A fogger on a robot nods up and down on one horizontal pin, which this brief covers.

Neighbours, along the pin from the outer face of the first yoke cheek:

- Two aluminium cheeks, each 3 mm thick, at 0 to 3 and 61 to 64 mm, with reamed 10 mm holes in line.
- Between them, a cradle with two 10 mm bronze bushes, each 14 mm long. It swings through 55° at up to 15°/s.

The fogger and cradle weigh 1.9 kg, and the tilt actuator can push with 250 N. Mist and disinfectant reach the joint. A fitter must be able to put the pin in from one side and take it out again without special tools. It must not work loose when the robot shakes. One per robot, 100 a year.

Both cheeks and bushes are bored 10 mm, so the shank is one plain diameter, 9.96 mm, which slides through all four. A head 14 mm across and 3 mm thick stops it at the first cheek. Past the second, a groove 8 mm in diameter and 1.05 mm wide takes an E-clip, which comes off with a screwdriver. The groove starts 64.6 mm from the head, so the cheeks have 0.6 mm of play and are never squeezed onto the cradle.

Load hardly matters. About 270 N splits over two cheeks: 135 N on 3 × 10 mm is 4.5 MPa, and the pin bends at about 12 MPa.

Wear and rust matter more, so it is 303 stainless against bronze. It is turned from bar with tailstock support and parted off, and then the head is faced. A 0.5 mm chamfer leads it through the bushes.

CAD program (FreeCAD, mm):

```python
"""Pivot pin."""

import FreeCAD as App
import Part
from FreeCAD import Vector

YOKE_Y = 32
PIVOT_D = 10

diameter, grip = PIVOT_D, 2 * YOKE_Y + 0.6  # diameter, grip
groove_d, thickness = 8, 1.0  # DIN 6799: groove, thickness


def end_edges(shape, z):
    """The round edge of a cylinder at height z."""
    return [e for e in shape.Edges if abs(e.CenterOfMass.z - z) < 1e-6]


def groove(diameter, z, width):
    ring = Part.makeCylinder(diameter, width, Vector(0, 0, z))
    return ring.cut(Part.makeCylinder(diameter / 2, width, Vector(0, 0, z)))


head = Part.makeCylinder(diameter / 2 + 2, 3, Vector(0, 0, -3))
head = head.makeChamfer(0.6, end_edges(head, -3))

shank = Part.makeCylinder(diameter / 2 - 0.02, grip + 3.5)
shank = shank.makeChamfer(0.5, end_edges(shank, grip + 3.5))

pin = head.fuse(shank).removeSplitter()
pin = pin.cut(groove(groove_d, grip, thickness + 0.05))

result = pin
Part.show(result)
```
